A pole-mounted fuse cutout has a glass-epoxy rod, 20 mm in diameter, as the core of its insulator. At each end of the rod this part carries a steel lug, 6 mm thick, whose middle plane lies 7.5 mm from the rod's end. Nothing may stand beyond that end. A hook stick pulling sideways with 150 N, 204 mm from the rod's axis, tries to twist the lug round the rod. Silicone is later injected over the joint as a hub 38 mm across and 33 mm long, and needs at least 3 mm of cover. The joint lives outdoors for decades under that rubber. We need 40,000 a year.

The twist is 150 × 0.204 = 31 N m, and it must pass into a smooth rod that should not be drilled. I weld the lug to a steel tube and crimp the tube on the rod. Stock tube of 26.9 × 3.2 has a 20.5 mm bore, so it slides over the rod and leaves 5.5 mm of rubber outside. Soft S235 suits both the weld and the crimp.

The tube is sawn 26 mm long: 7.5 outboard of the lug's middle, flush with the rod, and 18.5 inboard. The crimp starts 6 mm from that middle, clear of a 3 mm weld bead, and runs for 12.5 mm. It closes the bore to 19.9. At an estimated 60 MPa and a friction of 0.2 it grips with π × 20 × 12.5 × 60 × 0.2 = 9.4 kN, or 94 N m, three times the load. The short outboard end stays uncrimped.

The model, in build123d:

```python
"""Sleeve."""

from build123d import *

ROD_L = 311
SLEEVE_D = 26.9
SLEEVE_BORE = 20.5
SLEEVE_L = 26
WELD, CRIMP_D, CRIMP_BORE = 3, 26.4, 19.9
BAR_T = 6
LUG_Z = 148
UP = (Align.CENTER, Align.CENTER, Align.MIN)
SLEEVE_SPAN = (ROD_L / 2 - LUG_Z - SLEEVE_L, ROD_L / 2 - LUG_Z)


def ring(outside, bore, length):
    with BuildPart() as tube:
        with BuildSketch():
            Circle(outside / 2)
            Circle(bore / 2, mode=Mode.SUBTRACT)
        extrude(amount=length)
    return tube.part


def sleeve(foot, top):
    """A tube about the middle of its lug, z toward the rod's end, crimped all round where more than 3 mm of it stands clear of the weld."""
    toe = BAR_T / 2 + WELD
    with BuildPart() as tube:
        add(Pos(0, 0, foot) * ring(SLEEVE_D, SLEEVE_BORE, top - foot))
        for start, length in ((foot, -toe - foot), (toe, top - toe)):
            if length > WELD:
                with Locations((0, 0, start)):
                    Cylinder(SLEEVE_D, length, align=UP, mode=Mode.SUBTRACT)
                add(Pos(0, 0, start) * ring(CRIMP_D, CRIMP_BORE, length))
    return tube.part


result = sleeve(*SLEEVE_SPAN)
```
